- Closes and smooths one corner of the rim of a stainless fruit hopper, where people lift it and lean crates on it.
- Two rims meet at a right angle. Each is of 1 mm sheet, level on top and 24 mm wide, with a lip on the outside that reaches 12 mm below the top face. The bend between them has a 2 mm outside radius.
- Measured from the sharp corner where the lips' outer faces would meet, each rim stops about 25 mm short. The corner is open there, with cut edges.
- The part must not reach over the hopper's mouth.
- Loads: hands, knocks, and 150 N from a crate leant on the rim.
- Juice, hosing, damp storage.
- 12,000 a year.

At 12,000 a year a blanking and pressing tool is worth having, and a pressed cap has no seam at the corner itself. The material is 304, like the rim it is welded to; 0.8 mm is enough for knocks, and for the crate: its 150 N on the open corner, 25 mm from a rim's end, would stress one leg alone to about 90 MPa, and 304 yields at about 210 MPa.

The cap fits over the rims like a lid. Its legs reach 42 mm from the sharp corner, so they lap each rim by 16 to 17 mm for the weld. Its sides come down 13 mm, which hides the lip's lower edge by 1 mm. The top is an L about 23 mm wide inside the corner, 1 mm less than the rim, and so stays out of the mouth.

The upright corner has an 18 mm inside radius, and the top edge follows the rim's 2 mm bend. The large radius is kind to hands, and with so shallow a draw it forms without tearing. Fingers close round the lower edge when the hopper is lifted, and 0.8 mm sheet left as cut would have a burr there, 1 mm below the lip. So the caps are tumbled with ceramic chips after trimming, until all edges are free of burrs and rounded by about 0.2 mm, and only then welded on.

CAD program (CadQuery, mm):

```python
"""Corner cap."""

import cadquery as cq

SHEET = 1
RIM = 24
CAP_T, CAP_LEG, CAP_R, CAP_DEPTH = 0.8, 42, 18, 13


def rim_corner(grow, reach=2 * CAP_LEG, depth=2 * CAP_DEPTH):
    """The rounded corner of the rim, grown all round. The sharp corner of its top face is the origin."""
    return (
        cq.Workplane("XY")
        .box(reach + grow, reach + grow, depth + grow, centered=False)
        .translate((-reach, -reach, -depth))
        .edges("|Z and >X and >Y")
        .fillet(CAP_R + grow)
        .faces(">Z")
        .edges("not (<X or <Y)")
        .fillet(2 * SHEET + grow)
    )


window = (
    cq.Workplane("XY")
    .box(CAP_LEG, CAP_LEG, CAP_T, centered=False)
    .edges("|Z")
    .fillet(2)
    .translate((SHEET - RIM - CAP_LEG, SHEET - RIM - CAP_LEG, 0))
)

# Tumbled before welding: all edges free of burrs and rounded by about 0.2, which isn't drawn
cap = rim_corner(CAP_T, CAP_LEG, CAP_DEPTH).cut(rim_corner(0)).cut(window)

result = cap
```
